This is the upper half of a propeller hub on a toy quadcopter: it carries two blades that swing freely, and comes off so that a user can replace them. With z = 0 at mid-height of the blade roots, the blades' eyes are 2.4 thick and 6.4 across, bored 2.7, and centred 6.6 mm either side of the rotor's axis. The lower half has a flat boss at z = 0 with a 1.1 mm screw hole on the axis, and a plate from z −1.3 to −2.5 with a 2.6 mm hole under each eye; the screw is 1.4 × 4 with a head 2.7 across and 1.15 high. Each blade pulls outward with 24 N at 10,000 rpm, and the yearly need is 400,000.

If the blade pivots are moulded on, a user handles one piece and one screw. ABS is strong enough for that. Each post is 2.5 mm across and runs through the eye into the lower plate, so the shear is 24 / (2 × 4.9) = 2.4 MPa. Even if the far end carried nothing, bending at the root would be about 24 × 1.3 / 1.53 = 20 MPa, about half of what ABS bears.

The posts have 0.1 mm of play all round in the eyes, and their ends are chamfered to find the holes below. The plate starts at z 1.3, which gives the blades 0.1 mm above, and is 1.4 mm thick.

A boss, 5.2 mm across, comes down to z = 0 and takes the clamping force, so tightening the screw never pinches the blades. The screw's head sinks 0.55 mm below the top face. The outline is three blended circles with rounded upper edges.

The part in FreeCAD (millimetres):

```python
"""Hub top."""

import math
import FreeCAD as App
import Part
from FreeCAD import Vector

THIN = 1.0
DRAFT = 1.0
SHUT_OFF = 3.0
LEAD_IN = 0.3
SMALL_CLEAR = 1.7
SMALL_BORE = 3.1
PIVOT_AT = 6.6
HUB_D = 9.8
LOBE_D = 7.8
HUB_T = 1.4
HUB_GAP = 2.6
PIVOT_D = 2.5
HUB_BOSS = 5.2


def tan(angle):
    return math.tan(math.radians(angle))


def peg(d, z0, z1, draft=0, x=0):
    """A round peg, d across at z0; it narrows by the draft toward z1."""
    base, axis, height = Vector(x, 0, z0), Vector(0, 0, math.copysign(1, z1 - z0)), abs(z1 - z0)
    if draft:
        return Part.makeCone(d / 2, d / 2 - height * tan(draft), height, base, axis)
    return Part.makeCylinder(d / 2, height, base, axis)


def lobes(z, r):
    """The hub circle and its two lobes, blended with radius r."""
    hub_r, lobe_r = HUB_D / 2, LOBE_D / 2
    # centre of the blend arc, and where it touches the hub and the lobe
    cx = (PIVOT_AT**2 + (hub_r + r)**2 - (lobe_r + r)**2) / (2 * PIVOT_AT)
    cy = math.sqrt((hub_r + r)**2 - cx**2)
    k = hub_r / (hub_r + r)
    hx, hy = cx * k, cy * k
    k = lobe_r / (lobe_r + r)
    lx, ly = PIVOT_AT + (cx - PIVOT_AT) * k, cy * k

    def arc(*points):
        return Part.Arc(*[Vector(x, y, z) for x, y in points]).toShape()

    edges = []
    for s in (1, -1):
        edges.append(arc((s * hx, s * hy), (0, s * hub_r), (-s * hx, s * hy)))
        edges.append(arc((-s * hx, s * hy), (-s * cx, s * (cy - r)), (-s * lx, s * ly)))
        edges.append(arc((-s * lx, s * ly), (-s * (PIVOT_AT + lobe_r), 0), (-s * lx, -s * ly)))
        edges.append(arc((-s * lx, -s * ly), (-s * cx, -s * (cy - r)), (-s * hx, -s * hy)))
    return Part.Face(Part.Wire(edges))


gap = HUB_GAP / 2
hub = lobes(gap, 4).extrude(Vector(0, 0, HUB_T))
top = [e for e in hub.Edges if e.BoundBox.ZMin > gap + HUB_T - 0.01]
hub = hub.makeFillet(0.35, top)

pegs = [peg(HUB_BOSS, 0, gap, -DRAFT)]
for x in (-PIVOT_AT, PIVOT_AT):
    pegs.append(peg(PIVOT_D, gap, -gap - 0.8, x=x))
    pegs.append(peg(PIVOT_D, -gap - 0.8, -gap - 0.8 - LEAD_IN, 45, x))
hub = hub.multiFuse(pegs).removeSplitter()

bore = peg(SMALL_BORE, THIN, gap + HUB_T, -SHUT_OFF)
hub = hub.cut(bore).cut(peg(SMALL_CLEAR, 0, gap))

result = hub.removeSplitter()
Part.show(result)
```
